This wall closes the front of an electronics tray that slides into an underwater vehicle's hull, and most of its forward leads unplug here. Positions are in mm to starboard and up from the axis. Metal must stay off the 188 mm bore: four nylon shoes 16 mm wide sit in the rim at 55°, 125°, 235° and 305°, rooted at 88 radius, with 2.9 mm screws at 83. Rods are screwed on by M5 at (±57, ±57) and a deck by M4 at (±78, 0). Six D-sub sockets sit at (±24, 70), (±42, −33) and (±22, −65); each needs 28 × 11.4 and two M3 screws 33.3 apart. A 50 mm fan with screws on a 40 mm square sits at (40, 12), and its air must return. Camera leads pass to port. A lead along the roof and a 19 mm key on the floor reach in to 85 radius. Twenty a year.

The disc is a panel for plugs, so it stays mostly solid, with openings only for plugs, air and leads. I laser-cut it from 3.04 mm 5052 and tumble it.

It is 183 mm across, 2.5 mm inside the bore, with seats of 16.4 mm for the shoes. A notch above and a 20 mm keyway below, both in to 84 mm radius, pass the roof's lead and the key.

Each D-sub cut joins the 28 × 11.4 mm opening to a slot 36.7 mm long and 3.4 mm high. The slot's ends are the screw holes, so one continuous cut makes the whole seat.

The fan blows through a 46 mm hole. Air comes back through a 32 × 32 mm window low in the middle, and through the port window of 56 × 57 mm, which also passes the camera leads. That window stops 11 mm below the axis, which leaves metal round the port socket just below it.

The model, in build123d:

```python
"""Bow disc. Carries the fan, and the six sockets at which the hull's, the face's and the bow motors' leads come off the tray.

It is drawn flat round the hull's axis: x runs to starboard, y up, and z aft from its front face.
In the names and comments below, y and z are the vehicle's: y to starboard and z up.
"""

from math import cos, radians, sin
from build123d import *

RUNNER_ANGLES = (235, 305)
SEAT_PLAY = 0.2
DISC_D = 183
DISC_T = 3.04
ROD_AT = 57
NOTCH_R, NOTCH_W, KEYWAY_W = 84, 12, 20  # each disc has a notch above for the transponder's lead, and a keyway below, which also passes the probes' leads
SHOE_W = 16
SHOE_ROOT_R = 88
SHOE_SCREW_R = 83
SHOE_ANGLES = [*RUNNER_ANGLES, *(angle - 180 for angle in RUNNER_ANGLES)]
FAN_SPOT = (40, 12)
FAN_PITCH = 40
FAN_WAY = 46
AIR_WINDOW, CAMERA_WINDOW_Z = (16, -50, -18), -11  # in the bow disc: half width, z from, z to; the lower edge of its side window
MOTOR_SOCKETS = {1: (42, -33), -1: (22, -65)}  # on the bow disc's face, for an upper and a lower thruster, with a finger's room above and below
DSUB_Y = 24
DSUB_Z = 70
DSUB_CUT = (28, 11.4)
DSUB_PITCH = 33.3
TAB_SCREW_Y = 78
SIDE_WINDOW = (15, 71, 46)
CLEAR = {3: 3.4, 4: 4.5, 5: 5.5}


def outline(points, plane=Plane.XY):
    """A sketch through the points (u, v) or (u, v, corner radius)."""
    if sum(a[0] * b[1] - b[0] * a[1] for a, b in zip(points, [*points[1:], points[0]])) < 0:
        points = points[::-1]
    with BuildSketch(plane) as sketch:
        Polygon(*[p[:2] for p in points], align=None)
        for p in points:
            if len(p) > 2:
                fillet(sketch.vertices().sort_by_distance((p[0], p[1], 0))[0], p[2])
    return sketch.sketch


def rounds(plane, d, spots=((0, 0),)):
    with BuildSketch(plane) as sketch:
        with Locations(*spots):
            Circle(d / 2)
    return sketch.sketch


def slab(plane, w, h, r, spots=((0, 0),)):
    with BuildSketch(plane) as sketch:
        with Locations(*spots):
            RectangleRounded(w, h, r)
    return sketch.sketch


def polar(r, angle):
    return r * cos(radians(angle)), r * sin(radians(angle))


def corners(x, y, centre=(0, 0)):
    return [(centre[0] + a * x, centre[1] + b * y) for a, b in ((1, 1), (-1, 1), (-1, -1), (1, -1))]


TRAY_POSTS = corners(ROD_AT, ROD_AT)
TAB_SCREWS = [(-TAB_SCREW_Y, 0), (TAB_SCREW_Y, 0)]
DSUB_SPOTS = [(-DSUB_Y, DSUB_Z), (DSUB_Y, DSUB_Z)]
MOTOR_SPOTS = [(side * y, z) for side in (-1, 1) for y, z in MOTOR_SOCKETS.values()]


def window(y0, y1, z0, z1):
    return outline([(y0, z0, 6), (y1, z0, 6), (y1, z1, 6), (y0, z1, 6)])


def tray_plate(windows, holes):
    """A disc with its notch and keyway, a seat for each shoe, and holes for the rods and the deck."""
    flare = DISC_D / 2 - NOTCH_R
    notch = [(-NOTCH_W / 2, NOTCH_R, 3), (NOTCH_W / 2, NOTCH_R, 3), (NOTCH_W / 2 + flare, DISC_D / 2), (NOTCH_W / 2, DISC_D), (-NOTCH_W / 2, DISC_D), (-NOTCH_W / 2 - flare, DISC_D / 2)]
    keyway = slab(Plane.XY, KEYWAY_W, KEYWAY_W, 1.5, [(0, -NOTCH_R - KEYWAY_W / 2)])
    seats = [slab(Plane.XY.rotated((0, 0, angle)), SHOE_W, SHOE_W + 2 * SEAT_PLAY, 0.5, [(SHOE_ROOT_R + SHOE_W / 2, 0)]) for angle in SHOE_ANGLES]
    with BuildPart(mode=Mode.PRIVATE) as disc:
        extrude(rounds(Plane.XY, DISC_D), amount=DISC_T)
        for opening in (*windows, outline(notch), keyway, *seats):
            extrude(opening, amount=DISC_T, mode=Mode.SUBTRACT)
        for d, spots in (*holes, (CLEAR[3], [polar(SHOE_SCREW_R, angle) for angle in SHOE_ANGLES]), (CLEAR[4], TAB_SCREWS), (CLEAR[5], TRAY_POSTS)):
            extrude(rounds(Plane.XY, d, spots), amount=DISC_T, mode=Mode.SUBTRACT)
    return disc.part


(near, far, half), (reach, low, high), sockets = SIDE_WINDOW, AIR_WINDOW, DSUB_SPOTS + MOTOR_SPOTS
windows = [window(-far, -near, CAMERA_WINDOW_Z, half), window(-reach, reach, low, high),
           slab(Plane.XY, *DSUB_CUT, 2, sockets), slab(Plane.XY, DSUB_PITCH + CLEAR[3], CLEAR[3], 1.6, sockets)]
with BuildPart() as disc:
    add(tray_plate(windows, [(FAN_WAY, [FAN_SPOT]), (CLEAR[3], corners(FAN_PITCH / 2, FAN_PITCH / 2, FAN_SPOT))]))

result = disc.part
```
